On each side of a spraying drone a level bar joins two landing legs and carries half of the tank.

- Datum: middle of the bar, on its axis.
- The legs are 18 x 1.5 mm tube in aluminium 6061. Their axes cross the bar's axis at ±191.5 mm, in one plane with it, and spread downward, 18 degrees from square. That plane leans 24 degrees from upright, with its top toward the tank.
- The joint to the legs is permanent and must be stiff, since the bar also braces them.
- Two tank clamps with 18 mm round bores grip the bar at ±67 mm.
- Each clamp presses down with up to 100 N at full thrust. The load comes from a tank bolt 35 mm from the bar's axis, on the tank's side.
- Hoses are tied along the bar.
- Outdoors, with pesticide and wet stubble; the finished frame is coated in an oven.
- 800 a year are needed.

Welding is the stiff, permanent joint for aluminium tube, so the bar is 6061-T6 like the legs. The clamps fix the outside at 18 mm. I keep the legs' 1.5 mm wall, so that one stock size serves both and the weld joins equal walls.

As a simply supported beam it sees 100 x 0.1245 = 12.5 N m between the clamps, on 296 mm³: 42 MPa. Held by stiff legs, the welds see about 8.4 N m, or 28 MPa, which suits metal softened by welding. The tank's bolts, 35 mm to the side, also twist the bar with up to 3.5 N m toward each end. On 593 mm³ that is 6 MPa of shear, and brings the welds to 30 MPa, which they still bear.

The tube is sawn to 377 mm. Both ends are then coped with an 18 mm cut along the leg's own direction, 18 degrees from square, so the ends follow the round of the legs. A 3 mm hole through one wall at the middle lets hot gas out during welding and in the coating oven. The frame is powder coated after welding. The hole faces the tank, 24 degrees below level. Left open, it would let in pesticide and water, which would lie about 3 mm deep in the bar. So once the coated frame has cooled, the hole is closed with a drop of neutral-cure silicone, pressed in and spread over its rim.

The model, in build123d:

```python
"""Tank rail. Coped at both ends to the legs that it is welded between. From the middle of the bar, x runs along it, y up in the legs' plane, and z toward the tank."""

from math import cos, radians
from build123d import *

LEG_D = 18
LEG_WALL = 1.5
LEG_LEAN = 24
LEG_TOP_Z = 408
SKID_Z = 17.5
RAIL_Z = 267
LEG_KNEE = 141
LEG_HEEL = 281
LEG_DROP = (LEG_TOP_Z - SKID_Z) / cos(radians(LEG_LEAN))
RAIL_END = LEG_KNEE + (LEG_HEEL - LEG_KNEE) * (LEG_TOP_Z - RAIL_Z) / (LEG_TOP_Z - SKID_Z)
LEG_WAY = Vector(LEG_HEEL - LEG_KNEE, -LEG_DROP, 0).normalized()
CUT = Mode.SUBTRACT


def cylinder(d, a, b, end_d=None):
    a, b = Vector(a), Vector(b)
    place = Plane(a, z_dir=b - a)
    return Solid.make_cone(d / 2, end_d / 2, (b - a).length, place) if end_d else Solid.make_cylinder(d / 2, (b - a).length, place)


def boss(d, a, b, end_d=None):
    add(cylinder(d, a, b, end_d))


def bore(d, a, b, end_d=None):
    add(cylinder(d, a, b, end_d), mode=CUT)


def holes(d, spots, z0, z1):
    add([cylinder(d, (x, y, z0), (x, y, z1)) for x, y in spots], mode=CUT)


def leg_tube(half):
    boss(LEG_D, (-half, 0, 0), (half, 0, 0))
    bore(LEG_D - 2 * LEG_WALL, (-half, 0, 0), (half, 0, 0))


RAIL_HALF = RAIL_END - 3

with BuildPart() as rail:
    leg_tube(RAIL_HALF)
    for s in (-1, 1):
        way = Vector(s * LEG_WAY.X, LEG_WAY.Y, 0)
        bore(LEG_D, Vector(s * RAIL_END, 0, 0) - way * 30, Vector(s * RAIL_END, 0, 0) + way * 30)
    holes(3, [(0, 0)], 0, LEG_D)  # weld vent, closed with silicone after coating

result = rail.part
```
